- Piston rod of a small hydraulic cylinder. Datum: the piston's front face, with the cylinder retracted.
- The piston is 7 mm long and threaded M4 right through. Its front face has a recess of 4.7 mm diameter round the thread, for an O-ring.
- The rod eye's threaded neck, also M4, begins at 37.5 mm. Its thread is 7.2 mm deep.
- Two O-rings in the gland, centred at 27.5 and 35 mm, rub on the rod over the whole 20.7 mm stroke.
- Push 530 N, pull 445 N.
- Piston and eye are screwed on by hand, without gripping the sealing surface.
- Grit and water outside, oil inside. 300 a year.

The piston's recess decides the diameter. The rod's shoulder has to bear outside 4.7 mm, and a 5 mm rod with its edge broken would have no land left. At 6 mm there is a ring of about 7 mm², which presses on the piston with 77 MPa at full push. It also suits a standard 6 mm O-ring.

Stainless steel 303 turns well and resists the wet. The 37.5 mm between the shoulders is ground, to 5.96 mm, because both seals run there. The outer seal still has about 1.7 mm of ground rod beyond it when retracted.

Each end has 6 mm of M4, with a 3.1 mm relief so that the shoulders seat fully. The relief is the weakest section: 445 N on 7.5 mm² is 59 MPa. A 2 mm hexagon socket in the piston's end holds the rod while piston and eye are tightened, so no tool touches the ground surface.

The part in CadQuery (millimetres):

```python
"""Piston rod, along Z, with the rod eye's end up. The brief's datum, the piston's front face, lies at z = 17."""

import math
import cadquery as cq

BASE_PIN = (-21, 110)
ROD_PIN = (35, 75)
CYLINDER_LENGTH = math.dist(BASE_PIN, ROD_PIN)
RUN = 0.04
EDGE = 0.3                       # lead-in chamfer
ROD_D = 6
ROD_THREAD = 4
FLOOR_Z = 10
PISTON_LONG = 7
ROD_KEY, ROD_SOCKET, ROD_SOCKET_HOLE = 2, 2, (2, 2.8, 140)      # for a hexagon key, which holds the rod while piston and eye are tightened
EYE_NECK = 11.5
ROD_FROM, ROD_TO, ROD_END = FLOOR_Z + PISTON_LONG, CYLINDER_LENGTH - EYE_NECK, 6
THREAD_RELIEF, ROD_RELIEF_D = 1.2, 3.1

rod_r, thread_r, relief_r = (ROD_D - RUN) / 2, ROD_THREAD / 2, ROD_RELIEF_D / 2
bottom, top = ROD_FROM - ROD_END, ROD_TO + ROD_END

ROD = [
    (0, bottom),
    (thread_r - 0.4, bottom),
    (thread_r, bottom + 0.4),
    (thread_r, ROD_FROM - THREAD_RELIEF),
    (relief_r, ROD_FROM - THREAD_RELIEF),
    (relief_r, ROD_FROM),
    (rod_r - 0.2, ROD_FROM),
    (rod_r, ROD_FROM + 0.2),
    (rod_r, ROD_TO - EDGE),
    (rod_r - EDGE, ROD_TO),
    (relief_r, ROD_TO),
    (relief_r, ROD_TO + THREAD_RELIEF),
    (thread_r, ROD_TO + THREAD_RELIEF),
    (thread_r, top - 0.4),
    (thread_r - 0.4, top),
    (0, top),
]
rod = cq.Workplane("XZ").polyline(ROD).close().revolve(360, (0, 0), (0, 1))

# a blind hole with the drill's point
hole_d, hole_deep, hole_point = ROD_SOCKET_HOLE
tip = hole_deep + hole_d / 2 / math.tan(math.radians(hole_point / 2))
socket_hole = (
    cq.Workplane("XZ", origin=(0, 0, bottom))
    .polyline([(0, 0), (hole_d / 2, 0), (hole_d / 2, hole_deep), (0, tip)])
    .close()
    .revolve(360, (0, 0), (0, 1))
)
socket = (
    cq.Workplane("XY", origin=(0, 0, bottom))
    .polygon(6, ROD_KEY / math.cos(math.radians(30)))
    .extrude(ROD_SOCKET)
)

result = rod.cut(socket_hole).cut(socket)
```
